A guard hoop round a walking robot comes in two halves, front and rear, of aluminium tube 14 mm across with a 2 mm wall. The halves meet in the middle of each side, where the tube runs straight. I need the piece that joins them there.

Handlers steady the robot by this hoop, so allow for a 100 N push right at the joint. Front and rear rails, which carry the sides, are 465 mm apart. The outside should stay smooth for hands, with nothing to catch a sleeve. The joint is made once and not opened again. Four a year, for use indoors.

Nothing may show outside, so the joint goes inside the tube: a solid pin, bonded into both halves.

The tube's bore is 10 mm. I make the pin 9.75 mm, which leaves 0.125 mm all round for adhesive. It is 40 mm long, so about 20 mm sits in each half, twice the bore.

Taking the side as a beam on two supports, 100 N at its middle gives 100 × 0.465 / 4 = 11.6 N m. The pin's section modulus is 91 mm³, so it sees about 127 MPa. 7075 bar carries that with ease. The pin is turned, and a 1 mm chamfer at each end helps it into the tube without scraping the adhesive off.

The model, in FreeCAD:

```python
"""Rail plug. Bonded into both halves of the hoop."""

import FreeCAD as App
import Part
from FreeCAD import Vector

GAP = 1  # chamfer at each end
RAIL_D = 14
RAIL_WALL = 2
RAIL_PLUG_L = 40
RAIL_PLUG_PLAY = 0.25

d, half = RAIL_D - 2 * RAIL_WALL - RAIL_PLUG_PLAY, RAIL_PLUG_L / 2
pin = Part.makeCylinder(d / 2, RAIL_PLUG_L, Vector(0, 0, -half))
pin = pin.makeChamfer(GAP, [e for e in pin.Edges if isinstance(e.Curve, Part.Circle)])

result = pin
Part.show(result)
```
